350,000 a year of a small contact for an encoder socket, seven in each. The socket is moulded round them. Take the face of the socket's floor as zero.

Upward, the cable plug takes a 0.6 mm round pin, 4.4 mm long. Downward, the plastic floor is 1.8 mm thick; below it a thin harness wire is soldered to the pin, and there is room down to −5 mm. The nearest neighbour stands 1.6 mm away, centre to centre.

Each contact carries signals or at most 110 mA at 5 V. It must not be pushed through the floor or pulled out when the plug is fitted and removed, and it must keep a low contact resistance in damp air.

The contact is a 0.6 mm pin with something to hold it in 1.8 mm of plastic. Cold heading gives that from plain brass wire: a collar 0.96 mm across and 0.3 mm thick is upset in the middle, with no chips and hardly any waste. Turning would cut away most of a thicker bar.

The collar lies between 0.9 and 1.2 mm below the floor's face, so there is plastic on both sides and the pin is held against push and pull. Between neighbouring collars 0.64 mm of plastic remains.

The pin stands 4.4 mm up, with a tapered nose to enter the plug. The tail goes 4.2 mm down, which leaves 2.4 mm below the floor for the solder joint. Gilding over about 2 µm of nickel keeps the contact resistance low at these small currents. Without the nickel, zinc from the brass would work through the thin gold and tarnish in damp air.

The part in CadQuery (millimetres):

```python
"""Signal pin."""

import cadquery as cq

COLLAR_AT = -1.2  # buried in the floor
SIGNAL_PIN_D = 0.6
SIGNAL_PIN_L = 4.4
SIGNAL_TAIL = 4.2


def contact_profile(d, length, tail):
    """A pin whose collar anchors it in the plastic; z = 0 is the receptacle's floor."""
    r, collar, nose = d / 2, 0.8 * d, d / 4
    return [(0, -tail), (r - nose / 2, -tail), (r, nose - tail), (r, COLLAR_AT), (collar, COLLAR_AT), (collar, COLLAR_AT + d / 2), (r, COLLAR_AT + d / 2),
            (r, length - 2 * nose), (r - nose, length), (0, length)]


result = (
    cq.Workplane("XZ")
    .polyline(contact_profile(SIGNAL_PIN_D, SIGNAL_PIN_L, SIGNAL_TAIL))
    .close()
    .revolve(360, (0, 0, 0), (0, 1, 0))
)
```
